A servo motor draws carrier tape through a taping machine with this wheel, which carries 30 separate pins and must advance one 8 mm pocket for every 24°. The tape is 0.3 mm thick, with feed holes every 4 mm, and its bed lies 18.95 mm above the motor's axis; each pin has a 0.98 mm shank, 2.5 mm long, under a 1.42 mm shoulder, and is bonded in with retaining compound. Measured from the plane of the feed holes, the motor's 8 mm shaft ends 8 mm behind, with a flat 3.5 mm from its axis, the tape's pockets pass 3 mm in front, and the rail leaves a 42 mm bore to 2.5 mm behind and a 20 mm bore beyond that. The motor gives up to 0.95 N m, the wheel is lined up along the shaft on a length of tape and then locked from below, and 40 are made a year.

Thirty pins at 4 mm make 120 mm round the tape's mid-thickness, a radius of 120 / 2π = 19.1 mm, which matches the bed's 18.95 mm plus half the tape. The rim itself is turned to a radius of 18.9 mm, 0.05 mm below the bed, so it does not lift the tape. The pins pull with up to 0.95 / 0.0191 = 50 N.

The body is turned from stainless 304 and left soft, because the separate pins take the wear. The rim is 4 mm thick, which leaves 1 mm to the pockets and 0.5 mm to the rail behind.

Radial holes of 1 mm, 3.2 mm deep and 12° apart, let the pins seat on their shoulders with 0.7 mm to spare below.

The shaft stops short of the rim, so a 16 mm hub reaches 19 mm back and overlaps it by 11 mm. An M4 set screw, 12 mm behind the pins, bears on the flat.

CAD program (build123d, mm):

```python
"""Pin wheel."""

from build123d import *

LEFT = (-1, 0, 0)
RIGHT = (1, 0, 0)
FRONT = (0, -1, 0)
BACK = (0, 1, 0)
BELOW = (Align.CENTER, Align.CENTER, Align.MAX)
CUT = Mode.SUBTRACT
DRILL_POINT = 0.3  # of 118 degrees, in diameters
SMALL_SHAFT = 8
PINS = 30
PIN_D = 1
PIN_HOLE = 3.2
WHEEL_R = 18.9
WHEEL_T = 4
WHEEL_HUB = 19
WHEEL_HUB_D = 16


def seat(point, out):
    """A place at a point, with z along out; y stays upright where it can."""
    across = {LEFT: FRONT, RIGHT: BACK, BACK: LEFT}.get(out, RIGHT)
    return Location(Plane(origin=point, x_dir=across, z_dir=out))


def pair(apart):
    return (-apart / 2, apart / 2)


def barrel(d, z0, z1, mode=Mode.ADD):
    """A cylinder on the z axis."""
    with Locations((0, 0, (z0 + z1) / 2)):
        Cylinder(d / 2, abs(z1 - z0), mode=mode)


def drill(places, d, depth, pointed=False):
    with Locations(*places):
        Cylinder(d / 2, depth, align=BELOW, mode=CUT)
        if pointed:
            with Locations((0, 0, -depth)):
                Cone(0, d / 2, DRILL_POINT * d, align=BELOW, mode=CUT)


def tap(places, thread, depth):
    drill(places, thread, depth)


def rims(part, which=(0, -1)):
    """The outer edges of a turned piece's end faces."""
    faces = part.faces().filter_by(Plane.XY).sort_by(Axis.Z)
    return [edge for k in which for edge in faces[k].outer_wire().edges()]


PIN_PLACES = [Rot(0, 0, 90 + 360 * k / PINS) * seat((WHEEL_R, 0, 0), RIGHT) for k in range(PINS)]
WHEEL_SCREW = seat((0, -WHEEL_HUB_D / 2, -12), FRONT)

with BuildPart() as wheel:
    barrel(2 * WHEEL_R, *pair(WHEEL_T))
    barrel(WHEEL_HUB_D, -WHEEL_HUB, 0)
    chamfer(rims(wheel), 0.3)
    Hole(SMALL_SHAFT / 2)
    drill(PIN_PLACES, PIN_D, PIN_HOLE, pointed=True)
    tap([WHEEL_SCREW], 4, WHEEL_HUB_D / 2)

result = wheel.part
```
